- Side member between the two frame plates of a drone, one on each side; 200 a year.
- Datum: the aircraft's centre, on the lower plate. The upper plate lies 24 mm above.
- It also walls an air duct. Speed controllers fill the duct out to x = 34, and the power board between them reaches x = 36 within y = ±25.
- Room: x = 36 to 50, y = ±110.5, where the arm clamps begin.
- All screws stand at x = 44.5. Upper plate: M3 from above at y = ±20, ±56, ±94. Battery cradle: M3 from below at ±94. Landing gear at ±5.5 and lower plate at ±40: M3 from below, into a tapped bar, 8 mm square and 90 long, that lies on the rail's foot.
- Loads per rail: 40 N down from battery and payload at 2 g, 70 N up in a hard landing. Sideways, the same 2 g is 80 N at the cradle's bed, 112 mm below the rails' feet. Over the 89 mm between the two rows of screws that pulls one rail down with 100 N, or 120 N with the weight, and pushes the other up.
- Once the plates are on, no spanner reaches inside.

A channel does both jobs: its web is the duct's wall and its flanges take the screws. I turn the flanges outward, so the duct stays smooth and the screws sit outside the air.

The web stands at x = 37.2, 3.2 mm off the controllers and 1.2 mm off the power board, and the flanges end at 49.3. Length is 220 mm, which closes the duct almost up to the clamps.

The loads are small, so 1.2 mm sheet is enough. The worst is 60 N on one cradle screw, 6.7 mm from the web's middle: 402 N mm on some 20 mm of flange, whose section modulus is 4.8 mm³, give 84 MPa even without the lower plate's support. The sheet yields at 160 MPa or more. 5052-H32 takes the 1.2 mm inside bend radius well. It is laser-cut flat, bent twice and anodised.

Since nobody can hold a nut in there, M3 nuts are clinched into the flanges: six above, two below at the cradle. Along the tapped bar the holes are plain, 3.8 mm, because the bar is the nut. The hole pattern is symmetrical end to end, so one part turned round serves both sides.

CAD program (build123d, mm):

```python
"""Frame rail. A channel bolted to both plates: it closes the frame to a box, which is the controllers' air duct, and takes the screws of the leg yoke and the cradle."""

from build123d import *

BLOCK_H = 24
RAIL_X, RAIL_EDGE, RAIL_L, RAIL_NUT_X = 37.2, 49.3, 220, 44.5   # the rails end just short of the arm clamps, and wall the air duct
RAIL_CRADLE, RAIL_FLOOR, RAIL_YOKE, RAIL_UPPER = (-94, 94), (-40, 40), (-5.5, 5.5), (-94, -56, -20, 20, 56, 94)   # y of the rails' screws
BAR_HOLES = RAIL_FLOOR + RAIL_YOKE
SHEET_T = 1.2
BEND_R = 1.2
BEND_OUT = BEND_R + SHEET_T
CLINCH_HOLE, BENT_HOLE = 4.2, 3.8                # for self-clinching nuts; for M3 across a bend


def bent_strip(corner, way_u, way_v, u_end):
    """Section of a flange: a quarter bend about `corner`, then a leg along u. It leaves a wall that runs along v."""
    cu, cv = corner
    at = lambda du, dv: (cu + way_u * du, cv + way_v * dv)
    mid = lambda r: at(-r * 0.5 ** 0.5, r * 0.5 ** 0.5)
    with BuildSketch() as strip:
        with BuildLine():
            Line(at(-BEND_R, 0), at(-BEND_OUT, 0))
            ThreePointArc(at(-BEND_R, 0), mid(BEND_R), at(0, BEND_R))
            ThreePointArc(at(-BEND_OUT, 0), mid(BEND_OUT), at(0, BEND_OUT))
            Polyline(at(0, BEND_R), (u_end, at(0, BEND_R)[1]), (u_end, at(0, BEND_OUT)[1]), at(0, BEND_OUT))
        make_face()
    return strip.sketch


with BuildPart() as rail:
    with BuildSketch(Plane.XZ):
        with Locations((RAIL_X, BEND_OUT)):
            Rectangle(SHEET_T, BLOCK_H - 2 * BEND_OUT, align=Align.MIN)
        for z, way in ((BEND_OUT, -1), (BLOCK_H - BEND_OUT, 1)):
            add(bent_strip((RAIL_X + BEND_OUT, z), 1, way, RAIL_EDGE))
    extrude(amount=RAIL_L / 2, both=True)
    with Locations(*[(RAIL_NUT_X, y, SHEET_T) for y in RAIL_CRADLE], *[(RAIL_NUT_X, y, BLOCK_H) for y in RAIL_UPPER]):
        Hole(CLINCH_HOLE / 2, SHEET_T)
    with Locations(*[(RAIL_NUT_X, y, SHEET_T) for y in BAR_HOLES]):
        Hole(BENT_HOLE / 2, SHEET_T)

result = rail.part
```
